A geared servomotor hangs from its machine by one part between the gearbox's front and the frame.

- Gearbox side: a 40 mm pilot, 3 mm long, and four M5 threads, 10.5 mm deep, on a 52 mm circle at 45 degrees. The gearbox is 60 mm round.
- Frame side: a 66 mm opening and four M5 threads, 54 mm apart across and 55 mm up, centred on the same axis.
- The fitter must be able to move the unit 2 mm sideways each way.
- M5 socket heads are 8.5 mm across. The frame's screws go in from the gearbox side.
- Loads: 24 Nm about the axis, 400 N of side force 14 mm in front of the frame's face, and a 3.4 kg unit whose centre lies about 105 mm behind it.
- Dust and splashes; the part stays visible.
- Width limit 85 mm; 1,000 a year.

All the features go straight through a flat sheet, so I laser-cut it and tumble the edges. Stainless steel 304 needs no coating against splashes.

The outline is 70 mm square with 8 mm corners. That puts the frame's screws outside the round gearbox: their centres lie 38.5 mm from the axis, so an 8.5 mm head clears the 30 mm radius by more than 4 mm, and by 2.5 mm at the inner end of its slot.

The slots are 10 × 5.5 mm and lie across. An M5 screw can move 2.5 mm each way in them. At 24 Nm each screw position carries 24/(4 × 0.0385) = 156 N, which friction under a tightened M5 holds.

The 40.5 mm bore clears the pilot, and four 5.5 mm holes take the gearbox's screws. The thickness is 6 mm, so the 3 mm pilot stays inside it. The narrowest webs, at the bore and beside the slots, are about 3 mm wide.

CAD program (FreeCAD, mm):

```python
"""Plate."""

import math
import FreeCAD as App
import Part
from FreeCAD import Vector

CLEARANCE = {2.5: 2.9, 3: 3.4, 4: 4.5, 5: 5.5}
plate_w, plate_t, plate_r, plate_bore = 70, 6, 8, 40.5
slot_l, slot_w, slot_pitch = 10, 5.5, (54, 55)
plate_screw = 5
plate_circle = 52
diagonals = [45 + 90 * k for k in range(4)]


def polar(r, angle):
    return r * math.cos(math.radians(angle)), r * math.sin(math.radians(angle))


def circle_of(d, angles):
    return [polar(d / 2, a) for a in angles]


def slot(x, y):
    h, r = (slot_l - slot_w) / 2, slot_w / 2
    a, b = Vector(x - h, y - r, 0), Vector(x + h, y - r, 0)
    c, d = Vector(x + h, y + r, 0), Vector(x - h, y + r, 0)
    wire = Part.Wire([
        Part.LineSegment(a, b).toShape(),
        Part.Arc(b, Vector(x + h + r, y, 0), c).toShape(),
        Part.LineSegment(c, d).toShape(),
        Part.Arc(d, Vector(x - h - r, y, 0), a).toShape(),
    ])
    return Part.Face(wire).extrude(Vector(0, 0, plate_t))


plate_holes = circle_of(plate_circle, diagonals)

plate = Part.makeBox(plate_w, plate_w, plate_t, Vector(-plate_w / 2, -plate_w / 2, 0))
corners = [e for e in plate.Edges if e.BoundBox.ZLength > plate_t / 2]
plate = plate.makeFillet(plate_r, corners)

cutters = [Part.makeCylinder(plate_bore / 2, plate_t)]
for x, y in plate_holes:
    cutters.append(Part.makeCylinder(CLEARANCE[plate_screw] / 2, plate_t, Vector(x, y, 0)))
for sx in (-1, 1):
    for sy in (-1, 1):
        cutters.append(slot(sx * slot_pitch[0] / 2, sy * slot_pitch[1] / 2))

result = plate.cut(cutters)
Part.show(result)
```
